Half of a GB/T charging gun's housing is wanted, divided from the other half at z = 0; x runs back from the gun's front face and y upward, in mm. It holds a plug head with a 64 mm nose on the axis y = -14 (flange and retainer together 7 thick), a latch lever 12 wide, with a 26 x 18 button at x = 194, on a 4 x 24 cross pin at (95, 29), its lock of 30 x 16 x 20 at (117, 14.2), its microswitch of 20 x 10 x 6.4 at (155, 38.7), a rubber grommet for their six leads in an 8 mm hole, and a 32 mm cable that leaves at (197, -152), 57° below the x axis, through a rubber boot with a 36 mm neck, with a 35 mm ferrule 15 inside the end whose 8 mm cross hole must take pull and twist. Drivers push with up to 140 N, outdoors from -25 to +45 °C; rain beside the lever mustn't reach the cable's cores, the front enters a holster recess 90 wide, and 1000 are made yearly.

A curved grip full of seats, at 1000 a year, justifies an injection mould. Flame-retardant polycarbonate stays tough in frost. With the split at z = 0, ribs and bosses draw straight out, with at least 0.5° of draft. Short faces stay parallel to the draw, none over 10 mm deep: the lip's flanks, the cross pin's bore, the seats of lock and microswitch, and the flat of the nose's window.

The outer wall is 3 mm. Behind the front wall a rib leaves a groove for the 7 mm flange and retainer, so plugging forces go into the housing. It is 7.7 mm wide at the split and, with the draft, 7.1 mm at the flange's sides. The cross pin sits 5.7 mm deep in a boss that stops 0.3 mm from the lever.

Rain does get in beside the lever. A 2 mm wall therefore parts the latch's channel from the cable's room, and a slot, about 4.5 x 2.5 mm where it pierces the outer wall, drains it outward. The wall keeps water out only with the grommet in its 8 mm lead hole and a bead of silicone where it meets the other half's wall.

At the tail two ribs bite 0.6 mm into the jacket. Between them a web cradles the ferrule, and a 7.8 mm peg enters its cross hole.

Seven bosses with 2.9 mm bores take tapping screws, and a lip 1.5 mm high overlaps the other half. With both halves closed, the D-shaped grip measures about 48 x 39 mm in section.

The part in CadQuery (millimetres):

```python
"""GBT shell."""

import math
import cadquery as cq

GUN_CABLE_D = 32
SHELL_WALL = 3
HEAD_FLANGE = 4
RETAINER_T = 3
DRAFT = 0.5
LEAN = math.tan(math.radians(DRAFT))
GBT_BODY = [(0, 28, 0, -52, 42, 0.6), (45, 28, 45, -53, 42, 0.6), (92, 27, 82, -53, 41, 0.6), (124, 10, 100, -57, 38, 0.5), (135, -24, 111, -64, 34, 0.5),
            (150, -54, 120, -75, 30, 0.4), (178, -97, 145, -117, 29, 0.4), (201, -119, 162, -143, 34, 0.6), (215.5, -140, 178.5, -164, 33, 0.6)]
GBT_HOOD = [(0, 44, 0, 6, 21, 0.9), (80, 46, 80, 6, 22, 0.9), (150, 49, 150, 4, 22, 0.9), (192, 51, 192, 6, 22, 0.9), (209, 48, 207, 14, 20.5, 0.8), (218, 41, 214, 23, 14, 0.6)]
GBT_GRIP = [(203, 34, 170, 14, 17, 0.4), (217, 15, 178, -11, 18.5, 0.4), (246, -30, 206, -56, 19.5, 0.4), (272, -71, 232, -96, 19, 0.4), (271, -89, 235, -103, 17.5, 0.4),
            (253, -112, 232, -109, 15, 0.5), (233, -128, 221, -115, 13, 0.6), (207, -143, 195, -124, 13, 0.6)]
GBT_ARCH = [(136, -36, 120, -38, 13, 0.4), (137, -18, 114, -13, 14, 0.4), (142, -6, 122, 14, 15, 0.4), (153, 0, 149, 22, 15, 0.4), (166, -1, 176, 20, 14, 0.4), (181, -10, 194, 5, 12, 0.4)]
GBT_SCREWS = [(54, -42.5), (55, 14), (98, -46), (196, 10), (250, -76), (210, -128.5), (164, -136)]  # the last two clamp the cable
BOOT_NECK = 36
LIP_IN, LIP_W, LIP_H, FLANGE_PLAY = 1.4, 1.2, 1.5, 0.35
HEAD_BACK = SHELL_WALL + FLANGE_PLAY + HEAD_FLANGE
GRIP_RIBS, GRIP_BITE, JACKET_IN = (8, 22), 0.6, 24  # ribs that hold the cable's jacket, from the tail
FERRULE_D = 35
FERRULE_WALL = 1.2
FERRULE_KEY = 8
FERRULE_WEB = 2
GBT_Y, GBT_NOSE_D, GBT_FLAT = -14, 64, 30.5  # GB/T 20234.3 plug face
WINDOW_PLAY = 0.15
LEVER_PIVOT = (95, 29)
LEVER_W = 12
LEVER_H = 7
LEVER_SWING = 3.5
BUTTON_X, BUTTON_L, BUTTON_W, BUTTON_TOP = 194, 26, 18, 56
DOWEL_L = 24
SPRING_SEAT_Y = 11.5
LOCK_AT, LOCK_CASE = (117, 14.2), (30, 16, 20)  # the bolt slides along the gun, between the lever's toe and the channel's floor
TOE_X = 141.5
MICRO_X = 155
MICRO_CASE = (20, 10, 6.4)
MICRO_FREE = 12.4
MICRO_PRESSED = 1.2
MICRO_Y = LEVER_PIVOT[1] + LEVER_H / 2 + MICRO_FREE - MICRO_PRESSED
CHANNEL_Y = 25
CHANNEL_WALL = 2
SUMP_X = 85
SUMP_DRAIN = (5, 3)
LEAD_X = 93
LEAD_HOLE = 8
SUMP_Y = LOCK_AT[1] - LOCK_CASE[1] / 2 - 0.2
Z = cq.Vector(0, 0, 1)


def even(rows, step=14):
    """Stations at even steps, on curves that pass through the given ones and never overshoot them."""
    gaps = [(math.dist(a[:2], b[:2]) + math.dist(a[2:4], b[2:4])) / 2 for a, b in zip(rows, rows[1:])]
    rates = [[(v - u) / h for u, v in zip(a, b)] for a, b, h in zip(rows, rows[1:], gaps)]
    slopes = [rates[0], *([2 * p * q / (p + q) if p * q > 0 else 0 for p, q in zip(a, b)] for a, b in zip(rates, rates[1:])), rates[-1]]
    out, count = [], round(sum(gaps) / step)
    for i in range(count + 1):
        s, k = i * sum(gaps) / count, 0
        while k < len(gaps) - 1 and s > gaps[k]:
            s, k = s - gaps[k], k + 1
        t, h = s / gaps[k], gaps[k]
        out.append([(1 + 2 * t) * (1 - t) ** 2 * a + t * (1 - t) ** 2 * h * p + t * t * (3 - 2 * t) * b + t * t * (t - 1) * h * q
                    for a, b, p, q in zip(rows[k], rows[k + 1], slopes[k], slopes[k + 1])])
    return out


def limb(rows, wall=0):
    """Half of a limb, on z = 0; with a wall, the room inside it."""
    rows, wires = even(rows), []
    for end, inner in ((0, 1), (-1, -2)):
        part = wall / ((math.dist(rows[end][:2], rows[inner][:2]) + math.dist(rows[end][2:4], rows[inner][2:4])) / 2)
        rows[end] = [a + (b - a) * part for a, b in zip(rows[end], rows[inner])]
    for k, (x0, y0, x1, y1, width, full) in enumerate(rows):
        sunk = 0.5 if wall else 0
        middle, across = cq.Vector((x0 + x1) / 2, (y0 + y1) / 2, -sunk), cq.Vector((x1 - x0) / 2, (y1 - y0) / 2, 0)
        way = across.normalized()
        across, high = across - way * wall, width - wall + sunk
        side, crown = 0.63 + 0.37 * full, 0.53 + 0.45 * full
        top, up = 1.6 - side / 2, Z + cq.Vector(-way.y, way.x, 0) * (LEAN * ((k == 0) - (k == len(rows) - 1)))
        poles = [middle + across * s + up * (high * h) for s, h in ((-1, 0), (-0.98, side), (-crown, top), (crown, top), (0.98, side), (1, 0))]
        wires.append(cq.Wire.assembleEdges([cq.Edge.makeBezier(poles), cq.Edge.makeLine(poles[-1], poles[0])]))
    return cq.Solid.makeLoft(wires)


def tail(rows):
    """Where the cable leaves: z points along it."""
    x0, y0, x1, y1 = rows[-1][:4]
    return cq.Plane(origin=((x0 + x1) / 2, (y0 + y1) / 2, 0), xDir=(0, 0, 1), normal=(y0 - y1, x1 - x0, 0))


def boss(spot, d, z0=-1, bore=0):
    foot = cq.Vector(*spot, z0)
    post = cq.Solid.makeCone(d / 2, d / 2 + 0.6, 42, foot, Z)
    return post.cut(cq.Solid.makeCone(bore / 2, bore / 2 - 0.42, 42, foot, Z)) if bore else post


def drafted(points, z0, z1, taper):
    """A prism with draft and sharp corners; its outline runs counterclockwise and has only right angles."""
    grow = -(z1 - z0) * math.tan(math.radians(taper))
    outward = [((b[1] - a[1]) / math.dist(a, b), (a[0] - b[0]) / math.dist(a, b)) for a, b in zip(points, points[1:] + points[:1])]
    far = [(x + grow * (u[0] + v[0]), y + grow * (u[1] + v[1])) for (x, y), u, v in zip(points, outward[-1:] + outward[:-1], outward)]
    return (
        cq.Workplane("XY", origin=(0, 0, z0))
        .polyline(points).close()
        .workplane(offset=z1 - z0)
        .polyline(far).close()
        .loft()
        .val()
    )


def rib(x0, x1, y0, y1, z0=-1, z1=41, taper=-DRAFT):
    return drafted([(x0, y0), (x1, y0), (x1, y1), (x0, y1)], z0, z1, taper)


def limbs(wall):
    return [limb(rows, wall) for rows in (GBT_BODY, GBT_HOOD, GBT_GRIP, GBT_ARCH)]


def shell_form(wall):
    first, *others = limbs(wall)
    return first.fuse(*others)


def rim_band(outer, inner, z0, z1):
    """A band round the parting line, between two depths into the wall."""
    soles = [[cq.Workplane(obj=part).faces("<Z").val() for part in limbs(wall)] for wall in (outer, inner)]
    first, *others = soles[0]
    band = first.fuse(*others).clean().cut(*soles[1]).clean()
    return [cq.Solid.extrudeLinear(face.translate(cq.Vector(0, 0, z0 - face.Center().z)), cq.Vector(0, 0, z1 - z0)) for face in band.Faces()]


def nose_window(length):
    """Where the head passes the front wall and the rib."""
    r, flat = GBT_NOSE_D / 2 + WINDOW_PLAY, GBT_FLAT + WINDOW_PLAY
    half_flat = math.sqrt(r**2 - flat**2)
    return (
        cq.Workplane("YZ", origin=(-3, GBT_Y, 0))
        .moveTo(flat, -half_flat)
        .threePointArc((-r, 0), (flat, half_flat))
        .close()
        .extrude(length)
        .val()
    )


def latch_channel():
    """The ribs and cuts of the GB/T latch's channel. Its floor steps down to a sump that holds the lock and drains to both sides."""
    (x, y), (length, height, width), side, t = LOCK_AT, LOCK_CASE, LEVER_W / 2 + 0.5, CHANNEL_WALL
    back, shelf, end = x + length / 2 + 0.2, SPRING_SEAT_Y - 0.1, GBT_HOOD[-1][0] + 7
    floor = [(-1, CHANNEL_Y, 0), (SUMP_X, CHANNEL_Y, -t), (SUMP_X, SUMP_Y, -t), (back, SUMP_Y, t), (back, shelf, t), (end, shelf, 0)]
    section = [(u + aside, v - t) for u, v, aside in floor] + [(u, v) for u, v, _ in floor[::-1]]
    ribs = [drafted(section, -1, 41, -DRAFT).cut(cq.Solid.makeCylinder(2.5, 50, cq.Vector(*GBT_SCREWS[3], -2), Z))]  # a screw's boss stands in it
    ribs += [rib(TOE_X - 1, TOE_X + 1, -6, shelf - 1)]  # props the floor under the bolt
    ribs += [rib(x + u - 0.8, x + u + 0.8, SUMP_Y + 3, y + height / 2 + 2, side) for u in (-7, 7)] + [rib(x - length / 2 - 3, x - 7, y + 1, y + 2.6, side)]
    ribs += [rib(MICRO_X + u - 0.8, MICRO_X + u + 0.8, MICRO_Y - 9, BUTTON_TOP) for u in (-7, 7)] + [rib(MICRO_X - 12.5, MICRO_X + 12.5, MICRO_Y - 6, MICRO_Y - 4.4)]
    seats = [cq.Workplane("XY", origin=(u, v, 0)).box(a + 0.1, b + 0.1, c / 2 + 0.05, centered=(True, True, False)).val()
             for (u, v), (a, b, c) in ((LOCK_AT, LOCK_CASE), ((MICRO_X, MICRO_Y - MICRO_CASE[1] / 2), MICRO_CASE))]
    drain = rib(SUMP_X + 0.5, SUMP_X + 0.5 + SUMP_DRAIN[0], SUMP_Y + 0.5, SUMP_Y + 0.5 + SUMP_DRAIN[1], width / 2, 43, DRAFT)
    lead = cq.Workplane("XZ", origin=(LEAD_X, SUMP_Y + 1, 0)).circle(LEAD_HOLE / 2).extrude(t + 2).val()
    return ribs, [*seats, drain, lead]


def shell_features():
    """What half a gun has besides its outside: the lip and what is hollowed from the parting plane."""
    groove, under, end = HEAD_BACK + RETAINER_T + FLANGE_PLAY, -LIP_H - 1, tail(GBT_BODY)  # the head's flange and the retainer lie between the front wall and a rib
    along = cq.Location(cq.Plane(end.origin, end.zDir, Z))
    jacket = cq.Workplane(end).workplane(offset=-JACKET_IN).circle(GUN_CABLE_D / 2 - GRIP_BITE).extrude(JACKET_IN).val()
    inside = [boss(spot, 7.5, bore=2.9) for spot in GBT_SCREWS] + [rib(groove, groove + 1.5, -60, 60)]
    inside += [rib(-x - 0.8, -x + 0.8, -24, 24).moved(along).cut(jacket) for x in GRIP_RIBS]

    seat = -sum(GRIP_RIBS) / 2
    ferrule = cq.Workplane(end).workplane(offset=-JACKET_IN).circle(FERRULE_D / 2 + WINDOW_PLAY).extrude(JACKET_IN).val()
    peg = end.toWorldCoords((0, 0, seat)).toTuple()[:2]
    web = rib(seat - FERRULE_WEB / 2, seat + FERRULE_WEB / 2, -24, 24, FERRULE_D / 6).moved(along)
    inside += [web.cut(ferrule).cut(boss(peg, FERRULE_KEY - 3)), boss(peg, FERRULE_KEY - 0.2, FERRULE_D / 2 - FERRULE_WALL, 3.4)]
    cuts = [nose_window(groove + 6), cq.Workplane(end).workplane(offset=-4).circle(BOOT_NECK / 2).extrude(8).val()]

    low, lift, side = LEVER_PIVOT[1] - LEVER_H / 2, LEVER_PIVOT[0] * math.tan(math.radians(LEVER_SWING)), LEVER_W / 2 + 0.5
    ribs, seats = latch_channel()
    inside += [boss(LEVER_PIVOT, 9, side - 0.2, 3), *ribs]
    x, y = GBT_SCREWS[3]
    inside += [rib(x - 0.8, x + 0.8, y + 3, low - (x - LEVER_PIVOT[0]) * lift / LEVER_PIVOT[0] - 0.2)]  # the pressed button lands on it
    cuts += [rib(-3, groove + 3, low - 0.1, low + LEVER_H + lift + 0.1, under, side, DRAFT),  # stops the lever both ways
             rib(BUTTON_X - BUTTON_L / 2 - 1, BUTTON_X + BUTTON_L / 2 + 2, low, BUTTON_TOP, under, BUTTON_W / 2 + 0.5, DRAFT),
             cq.Workplane("XY", origin=(*LEVER_PIVOT, 0)).circle(2.025).extrude(DOWEL_L / 2 + 0.1).val(), *seats]
    return rim_band(LIP_IN, LIP_IN + LIP_W, -LIP_H, 0), [shell_form(SHELL_WALL).cut(*inside), *cuts]


lip, hollows = shell_features()
half = cq.Workplane(obj=shell_form(0).fuse(*lip).clean())
for hollow in hollows:
    half = half.cut(hollow)

result = half.mirror("XY")
```
